To make a toy robot's head look from side to side, one gear takes motion from the wheel axle and rocks an acetal lever about 5° each way. The axle's acetal pinion has 10 teeth of module 0.4, 20° pressure angle and a profile shift of +0.3; it turns at 186 rpm, 6.8 mm from a fixed 1.5 mm steel pin on which this gear runs, and should give about 77 swings a minute. Along the pin, from the pinion's near face, the pinion fills 0 to 1.6 mm, the lever's 5.5 mm wide fork 2.15 to 3.85 mm, another gear ends at −0.8 mm and a wall stands at 4.0 mm; the lever pivots 14.0 mm from the pin. Torque stays below 1 mN·m, and the quantity is 200,000 a year.

186 to 77 rpm is 2.4:1, so the gear has 24 teeth, with a shift of −0.3 to keep the 6.8 mm centres. A 5° rock at 14 mm asks for a throw of 14 × sin 4.9° = 1.2 mm.

I mould gear and eccentric in one piece. PA6 runs against the acetal pinion and lever, which avoids rubbing like on like. The eccentric is 5.4 mm across, 0.1 mm less than the fork. It leaves 0.7 mm of wall beside the 1.6 mm bore on the thin side, and it stays inside the tooth roots, so the mould can part on the gear's face. A 1.5 mm hole cores out its thick side, which would otherwise sink.

A 3 mm boss below leaves 0.2 mm to the next gear, and the eccentric ends 0.15 mm from the wall. The gate sits in a dimple, so its stub cannot rub there.

The model, in FreeCAD:

```python
"""Crank gear."""

import math
import FreeCAD as App
import Part
from FreeCAD import Vector

DRAFT = 0.7  # degrees
PLAY = 0.2  # along the pin, between the thrust boss and the next gear
RUN = 0.1  # on the diameter of close running fits: steel shafts in cored holes, and the head's linkage
LEAD_IN = 0.3  # chamfer of holes and of what enters them
FAR = 50  # length of a cut that goes right through
DIMPLE_D, DIMPLE_DEPTH = 1.2, 0.15  # a pin gate breaks off in it, below the face
END_FLOAT = 0.15
PIN_D = 1.5
MODULE, PRESSURE_ANGLE, BACKLASH = 0.4, 20, 0.08
PINION, WHEEL, SHIFT = 10, 24, 0.3
FACE = 1.6
GEAR_HUB_D = 3
GEAR_GAP = 0.8  # between the planes of the gears: more than their end float together, 0.55
AXLE_GEAR_X = -2.7
COMPOUND_X = AXLE_GEAR_X + FACE + GEAR_GAP
CRANK_X = COMPOUND_X + FACE + GEAR_GAP
THROW, ECCENTRIC_D = 1.2, 5.4
CASE_X = 7.5
CASE_SIDE = 1.4


def toward(length, angle):
    return Vector(length * math.cos(math.radians(angle)), length * math.sin(math.radians(angle)), 0)


def tan(angle):
    return math.tan(math.radians(angle))


CASE_INNER = CASE_X - CASE_SIDE


def rod(root, tip, d, draft=0.0):
    """A round post or core pin, d across at its tip and thicker toward its root by the draft."""
    way = tip - root
    if draft:
        return Part.makeCone(d / 2 + way.Length * tan(draft), d / 2, way.Length, root, way)
    return Part.makeCylinder(d / 2, way.Length, root, way)


def along_z(z0, z1, d, draft=0.0, x=0.0):
    return rod(Vector(x, 0, z0), Vector(x, 0, z1), d, draft)


def lead_in(mouth, way, d, depth=LEAD_IN):
    """The cone at the mouth of a hole that runs that way."""
    return rod(mouth, mouth + way * depth, d, 40)


def dimple(at, way, d=DIMPLE_D):
    return rod(at, at + way * DIMPLE_DEPTH, d - DIMPLE_DEPTH, 25)


def teeth(count, shift):
    """Involute teeth, one of them on +x."""
    pitch = MODULE * count / 2
    base, root, tip = pitch * math.cos(math.radians(PRESSURE_ANGLE)), pitch + MODULE * (shift - 1.25), pitch + MODULE * (shift + 1)

    def involute(r):
        angle = math.acos(min(base / r, 1))
        return math.degrees(math.tan(angle) - angle)

    thick = math.degrees((MODULE * (math.pi / 2 + 2 * shift * tan(PRESSURE_ANGLE)) - BACKLASH * count / (PINION + WHEEL)) / (2 * pitch)) + involute(pitch)
    step = 360 / count
    outline = []
    for i in range(count):
        middle = i * step
        up, down = [[toward(r, middle + way * (thick - involute(r))) for r in (base, (base + tip) / 2, tip)] for way in (-1, 1)]
        start, end = toward(root, middle - thick), toward(root, middle + thick)
        outline += [
            Part.LineSegment(start, up[0]),
            Part.Arc(*up),
            Part.LineSegment(up[2], down[2]),
            Part.Arc(down[2], down[1], down[0]),
            Part.LineSegment(down[0], end),
            Part.Arc(end, toward(root, middle + step / 2), toward(root, middle + step - thick)),
        ]
    return Part.Face(Part.Wire([curve.toShape() for curve in outline]))


def bore(d, mouth):
    """The hole for a shaft that enters from below, at this z."""
    return [along_z(-FAR, FAR, d), lead_in(Vector(0, 0, mouth), Vector(0, 0, 1), d, LEAD_IN / 2)]


CRANK_TOP = CASE_INNER - END_FLOAT - CRANK_X
CRANK_GATE = Vector(THROW, ECCENTRIC_D / 2 - DIMPLE_D / 2 - 0.3, CRANK_TOP)

low = PLAY - GEAR_GAP
gear = teeth(WHEEL, -SHIFT).extrude(Vector(0, 0, FACE))
gear = gear.fuse(along_z(0, low, GEAR_HUB_D))  # thrust boss
gear = gear.fuse(along_z(FACE, CRANK_TOP, ECCENTRIC_D, x=THROW)).removeSplitter()
gear = gear.cut(along_z(CRANK_TOP, FACE - 0.4, 1.5, DRAFT, x=THROW + 1.1))  # cores the eccentric out
for tool in [*bore(PIN_D + RUN, low), dimple(CRANK_GATE, Vector(0, 0, -1))]:
    gear = gear.cut(tool)

result = gear.removeSplitter()
Part.show(result)
```
